- The spring holds a sliding carriage up against a stop and lifts it again after each stroke. About 4 N hangs on it.
- It joins two facing mounts on one axis, 18.05 mm apart at rest and 21 mm further apart at full stroke.
- Each mount has a 17.4 mm post; one is 12 mm high, the other 6.05 mm. Two opposite cleats, 5 mm wide, reach 11.2 mm from the axis, and their hooking faces stand 2.5 mm off the mount.
- Beside one cleat a small butt, its face 4.7 mm off the cleats' centre line, stops the wire's end from turning.
- Pull: at least 10 N at rest, at most 80 N at full stroke.
- Room: 30.4 mm across.
- It is hooked on by hand, without loose parts.
- Wet use. One in each tool, 100,000 tools a year.

A tension spring hooked at both ends needs no other fastener. It is coiled from 2.2 mm stainless 301 wire, which needs no plating in the wet. With a mean diameter of 26 mm it is 28.2 mm outside and clears both posts.

Four close coils and the short climbs into the end turns give about 2.7 N/mm. The spring is 13.6 mm long between its end turns and 15.25 mm when fitted, so it pulls 1.65 × 2.7 N, plus 8 N of initial tension. The 12 N total is about three times the hanging weight. At full stroke it reaches 8 + 22.65 × 2.7 = 69 N.

Each end turn is an oval, 17.9 by 23.8 mm inside. The long way passes over the cleats, which span 22.4 mm; after a quarter turn the narrow way lies under them. The wire's tip then stands 0.3 mm from the butt.

The model, in FreeCAD:

```python
"""Spring."""

from math import cos, radians, sin
import FreeCAD as App
import Part
from FreeCAD import Vector

WIRE = 2.2
COIL_R = 13
COIL_ANGLE = 1440
FLAT_R, FLAT_ANGLE, BIGHT_R, TIP_ANGLE, END_RISE = 17, 60, 9, 15, 2.4    # oval end turns


def polar(r, angle):
    return r * cos(radians(angle)), r * sin(radians(angle))


CLIMB_ANGLE = 90 - FLAT_ANGLE // 2
SPRING_END = [(TIP_ANGLE + FLAT_ANGLE // 2, FLAT_R, 0), (180 - FLAT_ANGLE, BIGHT_R, 0), (FLAT_ANGLE, FLAT_R, 0),
              (CLIMB_ANGLE, BIGHT_R, END_RISE * 360 / CLIMB_ANGLE)]
SPRING_TIP = Vector(*polar(FLAT_R, -TIP_ANGLE)) - Vector((FLAT_R - BIGHT_R) * cos(radians(FLAT_ANGLE / 2)), 0, 0)

points, angle, step = [SPRING_TIP], -TIP_ANGLE, 15
for turn, radius, pitch in (*SPRING_END, (COIL_ANGLE, COIL_R, WIRE), *SPRING_END[::-1]):
    for _ in range(turn // step):
        points.append(points[-1] - Vector(*polar(radius, angle))
                      + Vector(*polar(radius, angle + step), pitch * step / 360))
        angle += step
line, spans = Part.BSplineCurve(), len(points) // 8
line.interpolate(points)
start, length = line.FirstParameter, line.length()
knots = [start]
knots += [line.parameterAtDistance(length * k / spans, start) for k in range(1, spans)]
knots.append(line.LastParameter)
path = Part.Wire([line.toShape(u0, u1) for u0, u1 in zip(knots, knots[1:])])

tangent = path.Edges[0].tangentAt(start)
profile = Part.Wire([Part.makeCircle(WIRE / 2, line.value(start), tangent)])
result = path.makePipeShell([profile], True, True)    # solid, Frenet
Part.show(result)
```
